The root of a drone's folding arm: this piece grips the arm tube and turns on the frame's hinge. Let u run out along the arm and v toward the fold side.
The tube is 50 mm outside, starts at u 12 and has a vertical 5.5 mm hole at u 56, v -5. The hinge pin stands at u 0, v 36 in a fork 64 mm high inside; a bush of 15 mm with a 2.9 mm flange goes in from above and one from below. On the other side a 16 mm rubber sleeve at u 2, v -40 stops the arm and must be squeezed 1 mm. The lock handle, a channel 21.2 mm wide inside, turns on a 6 mm pin at u 18, v -44. A switch and the spring leaf that catches the shut handle sit on an end face at u 82, with two M3 screws at v -31.5, 11 mm apart. Lift bends the fold with 440 N m and loads each bush with 10 kN. Wet, outdoor use; 1,200 a year.

Tube bore, hinge knuckle and clamp fin all run along the arm, so one 6061-T6 extrusion gives the section. Machining then makes the outline, the slit and the fits: the bore to 50.06, the height to 58 so that both flanges turn in the fork with 0.2 mm play, and the pin holes.

About 4 mm of wall remains above and below the tube, and 3.5 mm between tube and bush. Each bush presses on its 15 x 18 mm seat with 37 MPa at 10 kN.

A 2 mm slit splits the fin side, and two M5 screws close it on 70 mm of tube. The cross bolt lies off centre, so the tube fits only one way round.

The fin is 20 mm high, which leaves the handle 0.6 mm on each side. Its inner end stands at u 9, where it squeezes the sleeve by the 1 mm asked. The end face holds the switch's threads.

The part in FreeCAD (millimetres):

```python
"""Arm socket."""

import math

import FreeCAD as App
import Part
from FreeCAD import Vector

CLEARANCE = {3: 3.4, 4: 4.5, 5: 5.5, 6: 6.6, 8: 9}
PITCH = {3: 0.5, 4: 0.7, 5: 0.8, 6: 1, 8: 1.25}
COUNTERBORE = 9.5  # for M5 cap screws
FACING = 0.5  # what an extrusion leaves on a face that is machined to fit
TUBE_D = 50
TUBE_SEAT = TUBE_D + 0.06
FOLD_V = 36
KNUCKLE_R = 12
BUSH_D = 15
SOCKET, SOCKET_CORNER, SOCKET_END, FIN_H, FIN_V, SLIT = 58, 16, 82, 20, -54.5, 2
SOCKET_SCREWS, SOCKET_SCREW_V = (34, 62), -36
CROSS_BOLT = (56, -5)
STOP_PIN = (2, -40)
LOCK_PIN_D = 6
HANDLE_U, HANDLE_V, LINK_PIN = 18, -44, (98, -42)  # the shut handle lies 15 degrees past dead centre, where the buffer is squeezed 0.5 more
BUFFER_D = 16
BUFFER_SQUEEZE = 1
MOUTH_U = STOP_PIN[0] + BUFFER_D / 2 - BUFFER_SQUEEZE
SWITCH_GAP = 1.5
SWITCH_V = LINK_PIN[1] + LOCK_PIN_D / 2 + SWITCH_GAP
X = Vector(1, 0, 0)
Z = Vector(0, 0, 1)


def outline(corners):
    """A face through corners (x, y, z) or (x, y, z, radius)."""
    points = [Vector(*c[:3]) for c in corners]
    edges, ends = [], []
    for i, corner in enumerate(corners):
        p = start = end = points[i]
        if len(corner) > 3:
            radius = corner[3]
            a = (points[i - 1] - p).normalize()
            b = (points[(i + 1) % len(points)] - p).normalize()
            angle = a.getAngle(b) / 2
            reach = radius / math.tan(angle)
            start, end = p + a * reach, p + b * reach
            middle = p + (a + b).normalize() * (radius / math.sin(angle) - radius)
            edges.append(Part.Arc(start, middle, end).toShape())
        ends.append((start, end))
    for i in range(len(ends)):
        edges.append(Part.makeLine(ends[i - 1][1], ends[i][0]))
    return Part.Face(Part.Wire(Part.sortEdges(edges)[0]))


def span(size, middle=0):
    return middle - size / 2, middle + size / 2


def holes(points, way, d, depth):
    return [Part.makeCylinder(d / 2, depth, Vector(*p), way) for p in points]


def level(points, z):
    return [(x, y, z, *radius) for x, y, *radius in points]


def blind_threads(points, way, d, depth):
    """Tapped holes, drilled three pitches deeper than the thread."""
    return holes(points, way, d, depth) + holes(points, way, round(d - PITCH[d] + 0.01, 1), depth + 3 * PITCH[d])


def socket_section():
    half, top = SOCKET / 2, SOCKET / 2 + FACING
    upper = [(FOLD_V + KNUCKLE_R + 1, top), (SOCKET_CORNER - half, top, 8), (-half, half - SOCKET_CORNER, 3), (-half, FIN_H / 2, 1), (FIN_V, FIN_H / 2, 2)]
    lower = [(p[0], -p[1], *p[2:]) for p in upper[::-1]]
    return outline([(-KNUCKLE_R, *p) for p in upper + lower])


def socket_plan():
    half, r = SOCKET / 2, KNUCKLE_R
    corners = [(MOUTH_U, FIN_V - 1), (SOCKET_END - 3, FIN_V - 1), (SOCKET_END, SWITCH_V), (SOCKET_END, half), (40, half, 20), (6, FOLD_V + r, r),
               (-r, FOLD_V + r, r - 0.5), (-r, FOLD_V - r, r - 0.5), (MOUTH_U, FOLD_V - r, 6.5)]
    return outline(level(corners, -half))


SWITCH_SCREWS = [(SOCKET_END, SWITCH_V + 6, z) for z in span(11)]

half, r = SOCKET / 2, KNUCKLE_R
socket = socket_section().extrude(X * (SOCKET_END + r))
socket = socket.common(socket_plan().extrude(Z * SOCKET))

screws = [(u, SOCKET_SCREW_V) for u in SOCKET_SCREWS]
cuts = [
    *holes([(SOCKET_END, 0, 0)], -X, TUBE_SEAT, SOCKET_END + r),
    Part.makeBox(SOCKET_END, -FIN_V, SLIT, Vector(0, FIN_V, -SLIT / 2)),
    *holes([(0, FOLD_V, half)], -Z, BUSH_D, SOCKET),
    *holes([(HANDLE_U, HANDLE_V, half)], -Z, LOCK_PIN_D, SOCKET),
    *holes([(*CROSS_BOLT, half)], -Z, CLEARANCE[5], SOCKET),
    *blind_threads(SWITCH_SCREWS, -X, 3, 11),
    *holes(level(screws, FIN_H / 2), -Z, COUNTERBORE, 5),
    *holes(level(screws, 0), Z, CLEARANCE[5], FIN_H / 2),
    *holes(level(screws, 0), -Z, 5, FIN_H / 2),
]
for tool in cuts:
    socket = socket.cut(tool)

result = socket.removeSplitter()
Part.show(result)
```
